- Left side of a truck's rear cabinet, welded to the console and roof sheet; 120 a year.
- Datum: rear plane x 4, centre line y, floor z.
- It slides over a frame whose face is at y 580, with M6 screws at x 452, z 410 and 1060.
- Below, a skirt ends at z 285, its rear corner cut at 45° over 95 mm.
- The console rises at 45° from z 1216 at the rear to a roof at z 1408, whose side edges are bevelled.
- A door lies on the rear, M6 screws at y 437, z 340, 670 and 1000. A 2 mm hook at y 459 carries it when it is unscrewed; its neck stands from z 1110 to 1135, and its tip reaches 12 mm lower.
- A speaker sits behind the sheet at x 390, z 1167; its plate takes M5 screws at x 400, z 977 and 1047.
- An indicator, 70 x 22, must be seen from behind and from the side, near z 795.

One folded sheet can make the side, the bevelled corner, the roof bevel and the strip that the door closes on, so none of these corners needs a weld. I use 2 mm DC01, laser-cut flat; it folds cleanly and takes paint well.

The inside is at y 581, which leaves 1 mm to slide over the frame. The rear corner is cut at 45° over 93 mm, following the skirt, and the indicator's window goes in that slanted face, where it shows both ways. The sheet starts at z 287, just over the skirt.

From the corner a return runs inward to y 415. It is too thin to thread, so it has 8.75 mm holes for pressed M6 nuts, and a slot 7 x 41 in which the door's hook drops.

The speaker gets 21 holes of 5 mm instead of an opening with a grille. The lower front corner is rounded to 40 mm.

The model, in build123d:

```python
"""Left side. Side of the cabinet with its top bevel, rear corner and the return for the door."""

import math
from itertools import combinations
from build123d import *

BODY_Y = 580  # half the width of frame and legs
BULK_TOP = 1408
TAIL_X = 4
HOOD_T, HOOD_END, HOOD_Z, HOOD_CORNER, HOOD_BEVEL, SLOPE_Z, RETURN_Y = 2, 500, 287, 93, 38, 1216, 415
HOOD_Y = BODY_Y + 1
HOOD_BOLT_X, HOOD_BOLT_Z = 452, (410, 1060)
SPEAKER_X = 390
SPEAKER_Z = 1167
SPEAKER_BOLT_X = 400
SPEAKER_BOLT_Z = (977, 1047)
INDICATOR_Z, INDICATOR, INDICATOR_SLANT = 795, (70, 22), 17
DOOR_Y = 455
DOOR_BOLT_Y = 437
DOOR_BOLT_Z = (340, 670, 1000)
HOOK_Y, HOOK_Z, HOOK_H, HOOK_DROP = DOOR_Y + 4, 1110, 25, 12  # the door hangs on two hooks
EDGE_BREAK = 0.3
UP = (0, 0, 1)
FORE = (1, 0, 0)
AFT = (-1, 0, 0)
LEFT = (0, 1, 0)
SIDES = (1, -1)  # left, right
ADD, CUT = Mode.ADD, Mode.SUBTRACT
CLEAR = {3: 3.4, 4: 4.5, 5: 5.5, 6: 6.6, 8: 9, 10: 11, 12: 13.5, 16: 17.5, 20: 22}
POINT = 0.5 / math.tan(math.radians(59))  # height of a drill's point over its diameter


def facing(point, way=UP):
    """A place whose z points along way."""
    return Location(Plane(origin=point, x_dir=(0, way[0], 0) if way in (FORE, AFT) else FORE, z_dir=way))


def polar(radius, angle):
    return radius * math.cos(math.radians(angle)), radius * math.sin(math.radians(angle))


def pitch_circle(diameter, count, first=0):
    return [polar(diameter / 2, first + 360 * k / count) for k in range(count)]


def block(xs, ys, zs, mode=ADD):
    with Locations((sum(xs) / 2, sum(ys) / 2, sum(zs) / 2)):
        Box(abs(xs[1] - xs[0]), abs(ys[1] - ys[0]), abs(zs[1] - zs[0]), mode=mode)


def holes(d, depth, way, points, point=False):
    """Holes into a face that looks along way."""
    with Locations(*[facing(p, way) for p in points]):
        Cylinder(d / 2, depth, align=(Align.CENTER, Align.CENTER, Align.MAX), mode=CUT)
        if point:
            with Locations((0, 0, -depth)):
                Cone(0, d / 2, d * POINT, align=(Align.CENTER, Align.CENTER, Align.MAX), mode=CUT)


def folded(t, *walls):
    """Sheet of thickness t round walls that are given anticlockwise by their inside corners; a shared edge becomes a bend of radius t."""
    walls = [[Vector(*p) for p in wall] for wall in walls]
    normals = [Face(Wire.make_polygon(wall)).normal_at() for wall in walls]
    flats = list(walls)
    for i, j in combinations(range(len(walls)), 2):
        shared = [p for p in walls[i] if any((p - q).length < 1e-6 for q in walls[j])]
        if len(shared) < 2:
            continue
        m, n, along = normals[i], normals[j], (shared[1] - shared[0]).normalized()
        centre, spans = shared[0] - (m + n) * (t / (1 + m.dot(n))), []
        for k, own, other in ((i, m, n), (j, n, m)):
            away, kept, cut = (own * own.dot(other) - other).normalized(), [], []
            for p, q in zip(flats[k], flats[k][1:] + flats[k][:1]):
                u, v = (p - centre).dot(away), (q - centre).dot(away)
                kept += [p] * (u > 0)
                if u * v < 0:
                    kept.append(p + (q - p) * (u / (u - v)))
                    cut.append((kept[-1] - centre).dot(along))
            flats[k] = kept
            spans.append(sorted(cut))
        start, end = (centre + along * s for s in (max(s[0] for s in spans), min(s[-1] for s in spans)))
        edge = Face(Wire.make_polygon([start + m * t, end + m * t, end + m * 2 * t, start + m * 2 * t]))
        revolve(edge, Axis(centre, m.cross(n)), m.get_angle(n))
    for flat, normal in zip(flats, normals):
        extrude(Face(Wire.make_polygon(flat)), t, dir=normal)


def break_edges(sheet, size):
    """Chamfers the cut edges of a flat or folded sheet on both its faces, but for the tiny steps beside a bend. A size of 0 leaves them as cut."""
    beside, skin, cut = {}, list(sheet.faces().sort_by(SortBy.AREA)[-2:]), []
    for face in sheet.faces():
        for edge in face.edges():
            beside.setdefault(edge, []).append(face)
    for face in skin:
        for edge in face.edges():
            for other in [f for f in beside[edge] if f not in skin]:
                if face.normal_at(edge @ 0.5).dot(other.normal_at(edge @ 0.5)) > 0.999:
                    skin.append(other)
                elif edge.length > 25 * size:
                    cut.append(edge)
    if size:
        chamfer(cut, size)


def slope(x):
    """Height of the console's underside."""
    return SLOPE_Z + x - TAIL_X


INDICATORS = [Location(Plane((TAIL_X + 43, s * (HOOD_Y - HOOD_CORNER + 43), INDICATOR_Z), (1, s, math.sqrt(2) * math.tan(math.radians(INDICATOR_SLANT))), (-1, s, 0))) for s in SIDES]
edge = EDGE_BREAK

rear, corner, y, bevel = TAIL_X, TAIL_X + HOOD_CORNER, HOOD_Y, BULK_TOP - HOOD_BEVEL
knee, crest = rear + bevel - SLOPE_Z, rear + BULK_TOP - SLOPE_Z
with BuildPart() as part:
    folded(HOOD_T,
           [(corner, y, HOOD_Z), (corner, y, slope(corner)), (knee, y, bevel), (HOOD_END, y, bevel), (HOOD_END, y, HOOD_Z)],
           [(knee, y, bevel), (crest, y - HOOD_BEVEL, BULK_TOP), (HOOD_END, y - HOOD_BEVEL, BULK_TOP), (HOOD_END, y, bevel)],
           [(rear, y - HOOD_CORNER, HOOD_Z), (rear, y - HOOD_CORNER, SLOPE_Z), (corner, y, slope(corner)), (corner, y, HOOD_Z)],
           [(rear, RETURN_Y, HOOD_Z), (rear, RETURN_Y, SLOPE_Z), (rear, y - HOOD_CORNER, SLOPE_Z), (rear, y - HOOD_CORNER, HOOD_Z)])
    fillet(part.edges().filter_by(Axis.Y).group_by(Axis.Z)[0].sort_by(Axis.X)[-1], 40)
    face = lambda points: [(x, y + HOOD_T, z) for x, z in points]
    holes(CLEAR[6], HOOD_T, LEFT, face((HOOD_BOLT_X, z) for z in HOOD_BOLT_Z))
    holes(CLEAR[5], HOOD_T, LEFT, face((SPEAKER_BOLT_X, z) for z in SPEAKER_BOLT_Z))
    holes(5, HOOD_T, LEFT, face((SPEAKER_X + u, SPEAKER_Z + v) for u, v in [(0, 0), *pitch_circle(26, 6), *pitch_circle(50, 14)]))
    holes(8.75, HOOD_T, FORE, [(rear, DOOR_BOLT_Y, z) for z in DOOR_BOLT_Z])
    block((rear - HOOD_T, rear), (HOOK_Y - 3, HOOK_Y + HOOD_T + 2), (HOOK_Z, HOOK_Z + HOOK_H + HOOK_DROP + 4), CUT)  # for the door's hook
    with BuildSketch(Plane(INDICATORS[0])):
        RectangleRounded(INDICATOR[0] + 0.6, INDICATOR[1] + 0.6, 4)
    extrude(amount=HOOD_T, mode=CUT)
    break_edges(part.part, edge)

result = part.part
```
